The robot's pedestal is a steel pipe, 508 mm outside and 540 mm high, between a floor plate and a top plate. It needs bracing on its four diagonals so that tipping loads reach the floor anchors.

From the pipe's axis:
- The floor plate is 960 mm square. Its rounded corners lie 666 mm out along the diagonals. The anchors sit at (430, 200) and (200, 430) mm and their mirror images.
- The top plate is 12.7 mm mild steel, 712 × 624 mm. Under it, M20 nuts on 37 mm washers sit at (±314, ±282) mm, and a spanner must reach them.

Design for a tipping moment of 7,840 N m, in any direction. Assume that one opposite pair of braces takes it all. The pedestal stands indoors in plastic dust. We need 4,000 braces a year.

A flat plate standing on the diagonal does this job with one cut and no bending. I laser it from S235, weld it to pipe and plates, and paint the finished pedestal.

It runs the full 540 mm height, so it ties both plates to the pipe. The foot is 360 mm long and reaches 614 mm from the axis, 52 mm short of the floor plate's corner and midway between two anchors. The top is 130 mm long and ends at 384 mm. The nearest washer begins about 403 mm out along the diagonal, which leaves some 19 mm.

With the moment on two opposite tips, 1.23 m apart, each sees 6.4 kN. At the pipe that is 6,400 × 360 / (12.7 × 540² / 6) = 3.7 MPa. Strength therefore doesn't set the thickness, and I use the top plate's 12.7 mm stock. The corners have 6 mm radii.

The model, in FreeCAD:

```python
"""Gusset, drawn lying flat.

x runs outward from the pipe's outer face, which is 254 mm from the pipe's axis; y runs up from the floor plate, z through the thickness.
"""

import FreeCAD as App
import Part
from FreeCAD import Vector

COLUMN_H = 540
GUSSET_T, GUSSET_TOP, GUSSET_FOOT = 12.7, 130, 360

corners = [(0, 0), (GUSSET_FOOT, 0), (GUSSET_TOP, COLUMN_H), (0, COLUMN_H)]
radius = 6
thickness = GUSSET_T

points = [Vector(x, y, 0) for x, y in corners]
outline = Part.makePolygon(points + points[:1])
piece = Part.Face(outline).extrude(Vector(0, 0, thickness))

upright = [e for e in piece.Edges if e.BoundBox.ZLength > thickness / 2]
result = piece.makeFillet(radius, upright)
Part.show(result)
```
